A finished ball screw has to travel in its crate and then lie on a workshop floor without damage. Two supports carry it, one either side of the nut; please design the one we'll use for both.

The shaft is 40 mm in diameter, polished and oiled, and the whole screw weighs 14.4 kg. Measured from the shaft's axis, the nut's grease nipple reaches out 56.5 mm, and it may point straight down. Nothing on the nut may touch the floor. The shaft must drop in from above, lift out by hand, and not roll off if the crate is tilted or knocked. The fitter throws the supports away afterwards. 6,000 a year.

Each support carries about 7 kg, some 70 N, so strength is no issue. What matters is a soft surface under a polished shaft, and a shape that is quick to cut. Plywood does both: it is sawn to 160 x 110 x 40 mm and gets one routed notch.

The notch's floor is 55 mm up, which puts the shaft's axis at 75 mm and leaves 18.5 mm under the nipple at its lowest. The notch is 54 mm wide, 14 more than the shaft, so the screw drops in without lining up. Its round floor brings the shaft back to the middle, and the sides rise 15 mm above the top of the shaft, so it can't roll out. The 160 mm width gives a steady base against sideways knocks, and leaves 53 mm of wood on either side of the notch.

CAD program (CadQuery, mm):

```python
"""Packing block."""

import cadquery as cq

BLOCK_W, BLOCK_H, BLOCK_T = 160, 110, 40
NOTCH_W, NOTCH_FLOOR = 54, 55  # a round floor

notch = (
    cq.Workplane("XY")
    .center(0, BLOCK_H)
    .slot2D(2 * (BLOCK_H - NOTCH_FLOOR), NOTCH_W, 90)
    .extrude(BLOCK_T)
)

block = (
    cq.Workplane("XY")
    .box(BLOCK_W, BLOCK_H, BLOCK_T, centered=(True, False, False))
    .cut(notch)
)

result = block
```
